A pull on a drone's power plugs must not reach the solder joints on its circuit board. Please design the block that holds the leads under the frame plate, one design for two places. In each place the plate has two 3.4 mm holes, 32 mm apart, and the leads pass midway between them, square to the line of holes. Their axes run level, 16 mm below the plate. One place has two battery leads, 6.5 mm thick at 18 mm centres. The other has two charge leads, 4 mm thick at 5 mm centres. A separate cap closes from below, meeting the block at the height of the leads' axes. At the battery leads a current sensor's face lies 6 mm from the line of holes. The leads get warm. We need 40 a year.

One block serves both places if it carries both sets of grooves, and they fit side by side. The battery grooves sit at ±9 mm and the charge grooves at ±2.5 mm, with at least 1.4 mm of nylon between any two.

Each half bore is 0.4 mm smaller in diameter than its lead, 6.1 and 3.6 mm, so closing the cap squeezes the sheath and friction takes the pull. The block is 16 mm high, which fills the space from the plate to the leads, so the bolts clamp it solid. At 9 mm wide it leaves 1.5 mm to the current sensor. The length of 42 mm puts 3.3 mm outside each 3.4 mm bolt hole.

It is printed in PA12 powder with the split face level; four small grooves in 40 blocks a year do not justify a mould.

CAD program (OpenSCAD, mm):

```openscad
// Cord grip. Keeps a pull on the plugs off the distribution board's solder joints.
//
// The split face lies on z = 0, at the height of the leads' axes; the top face, at z = 16, meets the plate. The leads run along y.

$fn = 96;

M3_CLEAR = 3.4;
PDB_BATTERY = [[-9, 6], [9, 6]];
// outside diameters, and the spacing of the charge leads
BATTERY_WIRE = 6.5;
CHARGE_WIRE = 4;
CHARGE_PAIR = 5;
GRIP = [42, 9];
GRIP_CORNER = 2;
GRIP_DROP = 16;
GRIP_BOLTS = 32;
GRIP_SQUEEZE = 0.4;
eps = 0.1;

module outline() {
    difference() {
        offset(r = GRIP_CORNER)
            square([GRIP[0] - 2 * GRIP_CORNER, GRIP[1] - 2 * GRIP_CORNER], center = true);
        for (side = [-1, 1])
            translate([side * GRIP_BOLTS / 2, 0])
                circle(d = M3_CLEAR);
    }
}

module lead_pair(spacing, wire) {
    for (side = [-1, 1])
        translate([side * spacing / 2, 0, 0])
            rotate([90, 0, 0])
                cylinder(d = wire - GRIP_SQUEEZE, h = GRIP[1] + 2 * eps, center = true);
}

difference() {
    linear_extrude(height = GRIP_DROP)
        outline();
    lead_pair(2 * PDB_BATTERY[1][0], BATTERY_WIRE);
    lead_pair(CHARGE_PAIR, CHARGE_WIRE);
}
```
